- Closes the rear of a servo motor, carries its rear bearing and separates power wiring from the encoder. 10,000 a year.
- Datum: joint with the housing, positive to the rear. Angles run anticlockwise from the right, seen from the rear.
- Housing: 70 mm bore; four M4 threads on an 82.5 circle, from 33°.
- Bearing 6201 (32 × 10), front face at 11, 128 N across. It must slide but not creep. Behind it: washer and shim, 1.9 together.
- Winding: corners 33.4 from the axis, ending at −0.5. Circuit board with a 39 bore, rear face at 1.1.
- Power cable: M16 × 1.5 gland at 330°, 19 mm spanner. Its four 2.2 mm cores must not reach the shaft; one ends in an M4 earth ring.
- Encoder: seat at 25, 16 mm bore, M3 screws 27.5 either side.
- Cover: seat at 22, 65 mm bore, four M3 screws on a 79 circle, from 15°.
- Shaft at the partition: 8 mm.
- Up to 100 °C.

One cup with a web does all three jobs. Its hub, bosses and gland pad suit die casting at 10,000 a year; the fits and joint faces are turned.

The 3.5 mm web separates the rooms, with an 11 mm hole for the shaft. The bearing seat is 32.01, so the ring slides. A groove of 34.4 takes a 1.5 mm O-ring, squeezed 20 %, against creep.

The hub tapers forward as a guard, 36 across where it meets the circuit board. The gap to the 39 bore is 1.5, too narrow for a 2.2 core.

The spigot is bored to 67.6, which clears the winding's corners by about 0.4. The gland gets a flat pad, 39 from the axis, spot-faced to 24. Pilots of 15.94 and 64.9 centre encoder and cover. The cover's M3 threads are blind; the earth screw has its own M4 boss.

The part in build123d (millimetres):

```python
"""Rear bracket."""

import functools
import math
from build123d import *

STOCK = 0.5  # machining stock on die castings
DRAFT = 2
CAST_FILLET = 0.8
FOOT_SINK = 0.05  # the fillets of bosses run out just under their wall
LEAD_IN = 0.5
SPIGOT_PLAY = 0.03
SPIGOT_L = 4
CLEARANCE = {3: 3.4, 4: 4.5}  # ISO 273 medium
TAP_DRILL = {3: 2.5, 4: 3.3, 5: 4.2, 12: 10.5, 16: 14.5}
FLANGE_W = 80
FLANGE_T = 7
WEB_T = 3.5
TIE_CIRCLE = 82.5  # the screws that hold flange and bracket to the housing
TIE_ANGLE = 33
SCREW_BOSS_D = 7
REAR_BEARING = (12, 32, 10)  # 6201
REAR_BEARING_Z = 107
CREEP_GROOVE_D, CREEP_GROOVE_W, CREEP_GROOVE_Z = 34.4, 2, 2.5  # squeezes the bearing's 1.5 mm O-ring 20 %, and is 74 % full
WAVE_WASHER_H = 1.6  # 50 N; 3.0 when free
SHIM = (22, 31.8, 0.3)  # DIN 988 22 x 32; keeps the washer's crests off the aluminium, and is chosen to set its height
BODY_D = 76
HOUSING_L = 89
HOUSING_END = FLANGE_T + HOUSING_L
HOUSING_BORE = 70
RIB_FILLET = 1.5
SHEET_T = 0.5
SHEETS = 110
STACK_L = SHEETS * SHEET_T
STACK_Z = 31
STACK_END = STACK_Z + STACK_L
INSULATOR_H = 9.5
CONNECTION_T = 1.6
CONNECTION_Z = STACK_END + INSULATOR_H
LUG_T = 5
LUG_D = 9
BRACKET_T = 25
CUP_D, CUP_L, CUP_DRAFT = 73.1, 22, 1.2
REAR_HUB_D = 39
GUARD_D = 36  # the hub tapers on to the connection board's bore, and keeps the power cores off the shaft
INSULATOR_ROOM_D, INSULATOR_ROOM_L = 67.6, 5  # bored in the spigot, round the corners of the rear insulator
SHAFT_HOLE = 11
COVER_PILOT_D = 65
COVER_CIRCLE, COVER_ANGLE, COVER_RIB_D = 79, 15, 7.4
COVER_THREAD_L, COVER_DRILL_L = 7, 8.5
ENCODER_PILOT_D, ENCODER_PILOT_H, ENCODER_PILOT_PLAY = 16, 1.5, 0.06
INNER_BOSS_H, EARTH_BOSS_H = 3, 4
EARTH_R, EARTH_ANGLE = 26.2, 225
ENTRY_ANGLE, ENTRY_Z, ENTRY_R, ENTRY_PAD_W, ENTRY_SEAT_D = 330, 11, 39, 22, 24  # the power cable's gland, on a pad low on the side
EAR_R = 27.5
POWER_GLAND = (16, 7, 19, 23, 5.5, 13.2, 10.8)
UP = (Align.CENTER, Align.CENTER, Align.MIN)
DOWN = (Align.CENTER, Align.CENTER, Align.MAX)


def polar(r, angle):
    return r * math.cos(math.radians(angle)), r * math.sin(math.radians(angle))


def circle_of(d, count, start):
    return [polar(d / 2, start + 360 * k / count) for k in range(count)]


def lean(height, angle=DRAFT):
    return height * math.tan(math.radians(angle))


def outline(points, plane=Plane.XY):
    """A closed outline; a third number rounds that corner."""
    with BuildSketch(plane) as sketch:
        with BuildLine():
            Polyline(*[p[:2] for p in points], close=True)
        make_face()
        for x, y, r in (p for p in points if len(p) == 3):
            fillet(sketch.vertices().sort_by_distance((x, y, 0))[0], r)
    return sketch.sketch


def section(points):
    return outline(points, Plane.XZ)


def boss(d, height, draft=3, blend=CAST_FILLET):
    """A boss that stands on z = 0, with its draft and a fillet at its foot."""
    foot = d / 2 + lean(height, draft)
    with BuildPart() as part:
        revolve(section([(0, -1), (foot + blend + 0.2, -1), (foot + blend + 0.2, -FOOT_SINK), (foot, -FOOT_SINK, blend), (d / 2, height), (0, height)]))
    return part.part


def blind_thread(size, thread_l, drill_l):
    """A tapped hole that runs down from z = 0 and ends in the drill's point."""
    core = TAP_DRILL[size] / 2
    with BuildPart() as hole:
        revolve(section([(0, 0), (size / 2, 0), (size / 2, -thread_l), (core, -thread_l), (core, -drill_l), (0, -drill_l - lean(core, 31))]))
    return hole.part


def lugged(d, lug_d, circle, angle, pad=None):
    """A circle with four lugs, and perhaps a pad (reach, width, angle), all blended in."""
    with BuildSketch() as sketch:
        Circle(d / 2)
        with PolarLocations(circle / 2, 4, angle):
            Circle(lug_d / 2)
            Rectangle(lug_d, lug_d, align=(Align.MAX, Align.CENTER))
        if pad:
            Rectangle(*pad, align=(Align.MIN, Align.CENTER))
        fillet([v for v in sketch.vertices() if abs(math.hypot(v.X, v.Y) - d / 2) < 0.01 and min(abs(v.X), abs(v.Y)) > 0.01], RIB_FILLET)
    return sketch.sketch


TIE_HOLES = circle_of(TIE_CIRCLE, 4, TIE_ANGLE)
COVER_HOLES = circle_of(COVER_CIRCLE, 4, COVER_ANGLE)
EAR_HOLES = circle_of(2 * EAR_R, 2, 0)
EARTH_HOLE = polar(EARTH_R, EARTH_ANGLE)
SPIGOT_R = (HOUSING_BORE - SPIGOT_PLAY) / 2
REAR_SEAT_R = REAR_BEARING[1] / 2 + 0.005  # H7, the outer ring slides
REAR_HUB_END = REAR_BEARING_Z - HOUSING_END
REAR_SEAT_FLOOR = REAR_HUB_END + REAR_BEARING[2] + WAVE_WASHER_H + SHIM[2]
GUARD_END, GUARD_BORE_R = CONNECTION_Z + CONNECTION_T - HOUSING_END, REAR_SEAT_R + LEAD_IN
BRACKET_SEAT_CUT = [(GUARD_BORE_R + LEAD_IN, GUARD_END), (GUARD_BORE_R, GUARD_END + LEAD_IN), (GUARD_BORE_R, REAR_HUB_END),
                    (REAR_SEAT_R, REAR_HUB_END + LEAD_IN), (REAR_SEAT_R, REAR_SEAT_FLOOR)]
BRACKET_SPIGOT_CUT = [(SPIGOT_R - LEAD_IN, -SPIGOT_L), (SPIGOT_R, LEAD_IN - SPIGOT_L), (SPIGOT_R, 0)]
BRACKET_ROOM_END = INSULATOR_ROOM_L - SPIGOT_L
BRACKET_ROOM_CUT = [(INSULATOR_ROOM_D / 2, -SPIGOT_L), (INSULATOR_ROOM_D / 2, BRACKET_ROOM_END), (INSULATOR_ROOM_D / 2 - 1, BRACKET_ROOM_END + 1)]
ENCODER_PILOT_R, COVER_PILOT_R = (ENCODER_PILOT_D - ENCODER_PILOT_PLAY) / 2, (COVER_PILOT_D - 0.1) / 2
BRACKET_REAR_CUT = [(ENCODER_PILOT_R - 0.3, BRACKET_T + ENCODER_PILOT_H), (ENCODER_PILOT_R, BRACKET_T + ENCODER_PILOT_H - 0.3), (ENCODER_PILOT_R, BRACKET_T),
                    (COVER_PILOT_R - LEAD_IN, BRACKET_T), (COVER_PILOT_R, BRACKET_T - LEAD_IN), (COVER_PILOT_R, CUP_L)]
BRACKET_WEB = BRACKET_T - WEB_T
ENTRY = Location((0, 0, ENTRY_Z), (0, 0, ENTRY_ANGLE)) * Location((ENTRY_R, 0, 0), (0, 90, 0))  # on the pad's face; its z points outward


@functools.cache
def bracket_casting():
    front, back, face = -STOCK, CUP_L + STOCK, BRACKET_T + STOCK
    spigot, seat, step, pilot = SPIGOT_R + STOCK, REAR_SEAT_R - STOCK, COVER_PILOT_D / 2 + STOCK, ENCODER_PILOT_D / 2 + STOCK
    mouth, wall = spigot - 2.1, spigot + 0.7
    ear_boss, earth_boss = boss(SCREW_BOSS_D - 0.5, INNER_BOSS_H), boss(SCREW_BOSS_D + 0.5, EARTH_BOSS_H)
    cup = lugged(CUP_D, COVER_RIB_D, COVER_CIRCLE, COVER_ANGLE, (ENTRY_R + 0.3 + lean(back - front, CUP_DRAFT), ENTRY_PAD_W, ENTRY_ANGLE))
    rim = lugged(BODY_D, LUG_D, TIE_CIRCLE, TIE_ANGLE)
    with BuildPart() as casting:
        extrude(Plane.XY.offset(front) * cup, back - front, taper=CUP_DRAFT)
        extrude(Plane.XY.offset(front) * rim, LUG_T - front, taper=DRAFT)
        Cylinder(wall - 0.4, 4 * BRACKET_T, mode=Mode.SUBTRACT)
        revolve(section([
            (SHAFT_HOLE / 2, REAR_SEAT_FLOOR - STOCK), (seat - 0.4, REAR_SEAT_FLOOR - STOCK, CAST_FILLET), (seat + 0.7, GUARD_END),  # bearing hub and guard
            (GUARD_D / 2, GUARD_END), (REAR_HUB_D / 2, REAR_HUB_END), (REAR_HUB_D / 2 + 0.6, BRACKET_WEB, 1), (mouth - lean(BRACKET_WEB + SPIGOT_L, 2.4), BRACKET_WEB, 1),
            (mouth, front - SPIGOT_L), (spigot - 0.1, front - SPIGOT_L), (spigot + 0.1, front, LEAD_IN),  # spigot
            (wall, front), (wall - 0.3, back), (step + 0.1, back, CAST_FILLET), (step - 0.1, face),  # the cover's pilot
            (pilot + 0.1, face, CAST_FILLET), (pilot - 0.1, face + ENCODER_PILOT_H), (SHAFT_HOLE / 2 + 0.4, face + ENCODER_PILOT_H)]))
        with Locations(*[(x, y, BRACKET_WEB) for x, y in EAR_HOLES]):
            add(ear_boss, rotation=(180, 0, 0))
        with Locations((*EARTH_HOLE, BRACKET_WEB)):
            add(earth_boss, rotation=(180, 0, 0))
    return casting.part


far, tapped = FLANGE_W, blind_thread(3, COVER_THREAD_L, COVER_DRILL_L)
with BuildPart() as bracket:
    add(bracket_casting())
    revolve(section([(0, -far), (far, -far), (far, 0), *BRACKET_SPIGOT_CUT[::-1], *BRACKET_ROOM_CUT, (REAR_HUB_D / 2 + 5, GUARD_END),
                     *BRACKET_SEAT_CUT, (0, REAR_SEAT_FLOOR)]), mode=Mode.SUBTRACT)
    revolve(section([(0, far), (far, far), (far, CUP_L), *BRACKET_REAR_CUT[::-1], (0, BRACKET_T + ENCODER_PILOT_H)]), mode=Mode.SUBTRACT)
    with Locations((0, 0, REAR_HUB_END + CREEP_GROOVE_Z)):
        Cylinder(CREEP_GROOVE_D / 2, CREEP_GROOVE_W, align=UP, mode=Mode.SUBTRACT)
    with Locations(*TIE_HOLES):
        Hole(CLEARANCE[4] / 2)
    with Locations(*[(x, y, CUP_L) for x, y in COVER_HOLES]):
        add(tapped, mode=Mode.SUBTRACT)
    with Locations(*EAR_HOLES):
        Hole(3 / 2)  # M3
    with Locations(EARTH_HOLE):
        Hole(4 / 2)  # M4
    with Locations(ENTRY):
        Cylinder(ENTRY_SEAT_D / 2, 2, align=UP, mode=Mode.SUBTRACT)  # spot face
        Cylinder(POWER_GLAND[0] / 2, 10, align=DOWN, mode=Mode.SUBTRACT)  # M16 x 1.5

result = bracket.part
```
